On the outer face of a rehabilitation robot's painted upper arm link, a soft patch is wanted where people may touch or bump the metal. The link has a recess for it, 1.5 mm deep and open at the link's front end. From that end the recess runs back 42 mm. It is 71 mm wide at the open end and 58 mm at the closed one, with 18 mm corner radii there. The patch must stand proud of the link, by no more than 4 mm, and must not reach past its end. It sees hands, cleaning agents and light knocks. The yearly number is 100.

The patch is flat and of one thickness, so it is die-cut from 4 mm EPDM sheet, which bears wipe-down cleaning. A moulded pad would need a tool for a shape that a knife makes in one stroke.

Its outline is the recess less about 2 mm all round: 40 mm long, 68 mm wide at the link's end and 54 mm at the other, with 16 mm corners. The gap takes up the cutting tolerance and squeezed-out adhesive. The straight end stops just short of the link's end.

Of the 4 mm, 1.5 lies in the recess, whose walls shield the glued edge from being peeled on three sides. At the link's open end nothing covers that edge, so the adhesive must reach right up to it. The other 2.5 mm stands proud, so a hand meets rubber before metal. It is bonded over its whole back.

The model, in FreeCAD:

```python
"""Link pad, placed as on the robot.

The origin is the shoulder's centre. x runs along the arm to the link's front end at x = 134.3, and z across the pad's width.
The link's outer face lies at y = -202 and looks toward -y. Of the rail ahead of the link, only x counts here: it sets the pad's straight end.
"""

import math
import FreeCAD as App
import Part
from FreeCAD import Vector

J2_FACE = -200
RECESS = 2  # the link's outer face lies this far beyond J2_FACE; the pad's own recess is 1.5 deep


def bend_ends(before, corner, after, radius):
    """Start, middle and end of the arc that rounds a corner."""
    a, b = (before - corner).normalize(), (after - corner).normalize()
    half = a.getAngle(b) / 2
    middle = (a + b).normalize()
    return corner + a * (radius / math.tan(half)), corner + middle * (radius / math.sin(half) - radius), corner + b * (radius / math.tan(half))


PAD_THICK = 4

RAIL_GAP = 0.5
UPPER_RAIL_X = (135, 177)
UPPER_Y = (J2_FACE - RECESS, -153)
PAD = (94, 34)  # black pad on the link: where it begins, half its height


def pad_outline(y):
    start, half = PAD
    end = UPPER_RAIL_X[0] - RAIL_GAP - 0.5
    points = [Vector(end, y, half), Vector(start, y, half - 7), Vector(start, y, 7 - half), Vector(end, y, -half)]
    upper = bend_ends(points[0], points[1], points[2], 16)
    lower = bend_ends(points[1], points[2], points[3], 16)
    return Part.Wire([
        Part.LineSegment(points[0], upper[0]).toShape(),
        Part.Arc(*upper).toShape(),
        Part.LineSegment(upper[2], lower[0]).toShape(),
        Part.Arc(*lower).toShape(),
        Part.LineSegment(lower[2], points[3]).toShape(),
        Part.LineSegment(points[3], points[0]).toShape(),
    ])


pad = Part.Face(pad_outline(UPPER_Y[0] + 1.5)).extrude(Vector(0, -PAD_THICK, 0))

result = pad
Part.show(result)
```
